Background: a toy dinosaur rolls on a driven wheel at each heel and a free roller under the toes of each foot. This is the roller.

- Its axle is a steel pin, 3 mm across and 30 long, knurled under the roller and centred 7 mm above the floor. The pin turns in blind holes in the foot, 3.2 mm across, whose ends are 30.4 mm apart.
- The foot's bosses stand 16 mm apart along the axle. The opening in the sole is 13.6 mm wide, and the sole is 1.5 mm above the floor.
- It carries about 3 N, rolling at up to 0.25 m/s.
- When the toy turns on the spot, the toes are dragged sideways. The roller must let them slide, since the heel wheels have little push to spare.
- Hard floors indoors; it may not mark them.
- Two go into each toy, so 120,000 a year.

Sliding sideways matters as much as rolling here, which rules out a rubber tread. Bare acetal is slippery, wears slowly and leaves no marks, so the whole roller is one acetal moulding.

The axle height sets the diameter at 14 mm. It is 12 mm wide and pressed to the middle of its pin, which leaves 0.8 mm on each side in the sole's opening, or 0.6 mm on one side when the pin has moved to the end of its hole. The tread falls 0.1 mm from the middle toward each edge. That is the mould's draft on both sides of a parting at the crown.

Solid, it would be over 5 mm thick between axle and tread and would shrink out of round. Ring-shaped hollows from both ends leave a 2 mm web in the middle, a hub of about 1.5 mm and a rim a little under 2 mm. The bore is 2.91 mm for a press fit on the 3 mm pin, with a lead-in at each end, so that either end can go on first.

The part in FreeCAD (millimetres):

```python
"""Toe roller. Z runs along the axle; the origin is in the roller's middle, 7 mm above the floor."""

import FreeCAD as App
import Part
from FreeCAD import Vector


def lathe(outline):
    """An outline of (radius, z) turned about an upright axis."""
    points = [Vector(r, 0, z) for r, z in outline]
    profile = Part.Face(Part.makePolygon(points + points[:1]))
    return profile.revolve(Vector(0, 0, 0), Vector(0, 0, 1), 360)


AXLE = 3
TIGHT = 0.09


def bore(d, z0, z1):
    """A through hole with a lead-in at each end."""
    return lathe([(0, z0), (d / 2 + 0.2, z0), (d / 2, z0 + 0.3), (d / 2, z1 - 0.3), (d / 2 + 0.2, z1), (0, z1)])


ROLLER = 14

roller = lathe([(0, 6), (ROLLER / 2 - 0.8, 6), (ROLLER / 2 - 0.1, 5.2), (ROLLER / 2, 0), (ROLLER / 2 - 0.1, -5.2), (ROLLER / 2 - 0.8, -6), (0, -6)])
for s in (1, -1):
    roller = roller.cut(lathe([(3, 6.1 * s), (3.15, s), (5, s), (5.15, 6.1 * s)]))
roller = roller.cut(bore(AXLE - TIGHT, -6, 6))

result = roller
Part.show(result)
```
